- Job: PH2 screwdriver in a pocket bicycle tool, mostly for adjusting and cleat-cover screws, 0.5 N m.
- Point to ISO 8764, size 2.
- Pivot (datum): 6.8 mm sleeve through the driver's end, which must be captive. Friction washers, 13 mm across, on both sides; 5.5 mm between them at most.
- Point between 55 and 70 mm from the pivot.
- The machine shop should be able to finish the point in one clamping.
- 200,000 a year, used in all weathers.

The driver is 5.1 mm round wire in 42CrMo4, curled into a 7 mm eye at one end and milled to a point at the other. The eye wraps 218 degrees and its tail leaves about 1.8 mm of opening, so it cannot leave the sleeve. The point stands 59 mm from the pivot.

The point is a cone of 26.5 degrees to the axis, ending in a 2.3 mm face. Four 90 degree flutes cut it into a cross. They leave wings 0.64 mm thick and a core of 1.53 mm at the tip, as the standard asks.

Each flute follows a 50 mm arc, gets shallower up the shank and runs out of the wire after about 10 mm. It is therefore open at the tip, and a cutter can make it in one stroke with the driver standing up. The flute's root is rounded to 0.75 mm, which spares the thin core a sharp corner.

The finished piece is hardened and nickel-chrome plated.

The part in CadQuery (millimetres):

```python
"""Cross driver."""

from math import cos, radians, sin, tan
import cadquery as cq

EYE_D = 7  # bore of the eye, round the 6.8 mm sleeve
WRAP, TAIL, END_BREAK = 218, 7.5, 0.3
CROSS_REACH = 59
DRIVER_D = 5.1
CROSS_TIP, CROSS_CONE = 2.3, 26.5  # ISO 8764 PH2: wings 0.64 and core 1.53 at the tip, flutes rising at 5.7 degrees
FLUTE_VEE, FLUTE_R, FLUTE_PAST = 0.33, 50, 3.5  # the vee's apex runs on an arc that is deepest past the tip
GUSSET_R = 0.75  # a round root for the standard's blunt one


def curl_r(depth):
    """Centre-line radius of the eye in wire of that depth."""
    return (EYE_D + depth) / 2


def eye_path(depth, reach):
    """The shank lies along +x below the pivot, and the tail curls back over it."""
    r = curl_r(depth)
    middle, end = radians(-90 - WRAP / 2), radians(-90 - WRAP)
    return (
        cq.Workplane("XY")
        .moveTo(reach, -r)
        .lineTo(0, -r)
        .threePointArc((r * cos(middle), r * sin(middle)), (r * cos(end), r * sin(end)))
        .polarLine(TAIL, -180 - WRAP)
    )


def tip_cone(tip, end_d, angle):
    """What is turned off a tip to leave an end face of end_d and a cone of that half angle."""
    return (
        cq.Workplane("XY", origin=tip)
        .polyline([(0, end_d / 2), (-2 / tan(radians(angle)), end_d / 2 + 2), (0, end_d / 2 + 2)])
        .close()
        .revolve(360, (0, 0), (1, 0))
    )


def round_wire(d, reach):
    path = eye_path(d, reach)
    tail_end = path.val().endPoint().toTuple()
    return (
        cq.Workplane("YZ", origin=(reach, -curl_r(d), 0))
        .circle(d / 2)
        .sweep(path)
        .faces(cq.selectors.NearestToPointSelector(tail_end))
        .edges()
        .chamfer(END_BREAK)
    )


tip = (CROSS_REACH, -curl_r(DRIVER_D), 0)
vee = (
    cq.Sketch()
    .polygon([
        (FLUTE_VEE, 0),
        (FLUTE_VEE + DRIVER_D, -DRIVER_D),
        (FLUTE_VEE + DRIVER_D, DRIVER_D),
        (FLUTE_VEE, 0),
    ])
    .vertices("<X")
    .fillet(GUSSET_R)
)
flute = (
    cq.Workplane("YZ", origin=(tip[0] + FLUTE_PAST, tip[1], 0))
    .placeSketch(vee)
    .revolve(20, (FLUTE_VEE + FLUTE_R, 0), (FLUTE_VEE + FLUTE_R, -1))
)

driver = round_wire(DRIVER_D, CROSS_REACH).cut(tip_cone(tip, CROSS_TIP, CROSS_CONE))
for angle in (45, 135, 225, 315):
    driver = driver.cut(flute.rotate(tip, (tip[0] + 1, tip[1], 0), angle))

result = driver
```
